- Job: turns a pinion's rotation into the sliding of a cutter's boom.
- Boom: aluminium, 1,570 long. Its side has a flat seat 12.5 high running lengthwise, under a ledge 1 deep. The ledge is 8 above the boom's mid-height; the wall behind the seat is 6 thick and may be drilled and tapped.
- Pinion: 20 teeth, thinned by 0.06, module 1, 20 degrees, axis 13 below the boom's mid-height as drawn; a spring lifts it into the rack until both flanks bear. Its teeth lie between 5.5 and 19.5 out from the seat.
- Travel: the pinion works from 659 mm on the tail side of the boom's middle to 541 mm on the tip side.
- Force along the boom: 95 N running, 170 N peak, both ways.
- Slag and grinding dust; no oil bath.
- 300 a year.

The pinion's axis is 21 mm below the ledge. Take off its 10 mm pitch radius and the rack's pitch line lies 11 mm from its back, so a 12 mm bar with 1 mm of addendum fits. A width of 15 mm overlaps the pinion by 9.5 mm. At 170 N a tooth 2.42 mm thick at the root sees 170 x 2.25 x 6 / (9.5 x 2.42²) = 41 MPa, which plain C45 carries unhardened.

The bar is sawn from bright flat, drilled, then toothed along its whole length: 408 teeth, 1,281.8 mm. Toothing one edge of a drawn bar bows it, so it is then pressed straight. Set 23 mm toward the tail, it passes the pinion's last position there by 5 mm, and by 77 mm at the other end.

Ten M4 screws, 135 mm apart, go into the boom's wall. Their holes lie 5 mm from the back. That leaves 2.5 mm of steel below the tooth roots, and the button heads clear the pinion's tips by 1.0 mm once the spring has lifted it. The teeth are thinned by 0.06 mm, as the pinion's are. The spring takes up this play with a lift of 0.12 / (2 x tan 20°) = 0.16 mm, which leaves 0.09 mm of the 0.25 mm at the tooth roots.

The part in CadQuery (millimetres):

```python
"""Boom rack, along x from its own middle.

Its back, y = 0, lies against the boom's ledge, and its side z = 0 on the seat; the teeth point to +y, which is down on the boom.
"""

import math
import cadquery as cq

CLEAR = {3: 3.4, 4: 4.5, 5: 5.5, 6: 6.6, 8: 8.4}  # clearance holes
MODULE, PRESSURE, BACKLASH = 1, 20, 0.06
BOOM_RACK_TEETH = 408
RACK_H = 12
RACK_W = 15
RACK_EDGE = 5
RACK_PITCH = 135
BOOM_RACK_HOLES = [RACK_PITCH * (k + 0.5) for k in range(-5, 5)]
count = BOOM_RACK_TEETH
holes = BOOM_RACK_HOLES

pitch, slope = math.pi * MODULE, math.tan(math.radians(PRESSURE))
half, line, end = pitch / 4 + BACKLASH / 2, RACK_H - MODULE, count * pitch / 2
root, tip = half - 1.25 * MODULE * slope, half + MODULE * slope
tooth = [(root, line - 1.25 * MODULE), (tip, RACK_H), (pitch - tip, RACK_H), (pitch - root, line - 1.25 * MODULE)]
teeth = [(end - k * pitch - x, y) for k in range(count) for x, y in tooth]
bar = (
    cq.Workplane("XY")
    .polyline([(-end, 0), (end, 0), (end, tooth[0][1]), *teeth, (-end, tooth[0][1])])
    .close()
    .pushPoints([(x, RACK_EDGE) for x in holes])
    .circle(CLEAR[4] / 2)
    .extrude(RACK_W)
)

result = bar
```
